Each front arm of a spraying drone joins the frame through a short fixed stub, of which 800 a year are needed. Measured inward from the stub's outer end, a folding joint enters it with a 35.7 mm square plug, 38 mm long, that has M4 threads at 7 and 31 mm, 13 mm either side of the middle, on top and below; the frame's floor and deck, 40 mm apart, take M4 bolts at 140 and 205 mm, also 13 mm either side; and an aerial with an M6 × 0.75 stud, 4 mm long, hangs from the underside at 105 mm. The arm's cables and the aerial's lead run through the stub, which is exposed to spray, and the rotor lifts with up to 172 N at 385 mm beyond the outer end.

The worst bending is at the outer frame bolts: 172 N × 0.525 m = 90 N m. A 40 × 40 × 2 mm box in 6063-T6 fits between floor and deck, leaves 36 mm inside for the plug and lets the cables through. With the bolt holes taken out of its section, the stress there is about 35 MPa.

I saw the tube to 215 mm, which leaves 10 mm beyond the inner bolts, then drill it in a jig and anodise it. At the plug, 4.5 mm holes pass both walls so that screws enter from above and below. The plug is solid there and supports the walls.

At the frame bolts the box is hollow, so an 8 mm spacer round each bolt takes the clamping force. It drops in through an 8.1 mm hole in the top wall, while the bottom wall has only the bolt's 4.5 mm hole. The aerial screws straight into a tapped hole in the bottom wall, since it carries only its own small weight.

The model, in FreeCAD:

```python
"""Front stub."""

import FreeCAD as App
import Part
from FreeCAD import Vector

CLEAR = {3: 3.4, 4: 4.5, 5: 5.5}
BOX, BOX_WALL = 40, 2
BOLT_OFFSET = 13
SPACER_HOLE = 8.1
STUB_LENGTH = {"front": 215, "rear": 88}
STUB_BOLTS = {"front": (-205, -140), "rear": (-80, -60)}
PLUG_SCREWS = (-7, -31)
AERIAL_X = -105
SIDES = (1, -1)
UP = Vector(0, 0, 1)
DOWN = Vector(0, 0, -1)


def bores(holes):
    return [Part.makeCylinder(d / 2, depth, Vector(*at), along) for at, along, d, depth in holes]


def spacer_holes(points):
    """The bolt passes the bottom wall, and its spacer the top wall."""
    return [hole for p in points for hole in (((*p, -BOX / 2), UP, CLEAR[4], BOX_WALL), ((*p, BOX / 2), DOWN, SPACER_HOLE, BOX_WALL))]


def stub_holes(end):
    holes = [((x, s * BOLT_OFFSET, -BOX / 2), UP, CLEAR[4], BOX) for x in PLUG_SCREWS for s in SIDES]
    holes += spacer_holes((x, s * BOLT_OFFSET) for x in STUB_BOLTS[end] for s in SIDES)
    return holes + [((AERIAL_X, 0, -BOX / 2), UP, 6, BOX_WALL)] * (end == "front")


length = STUB_LENGTH["front"]
holes = stub_holes("front")

inner = BOX - 2 * BOX_WALL
outside = Part.makeBox(length, BOX, BOX, Vector(-length, -BOX / 2, -BOX / 2))
inside = Part.makeBox(length, inner, inner, Vector(-length, -inner / 2, -inner / 2))
tube = outside.cut(inside)

result = tube.cut(bores(holes))
Part.show(result)
```
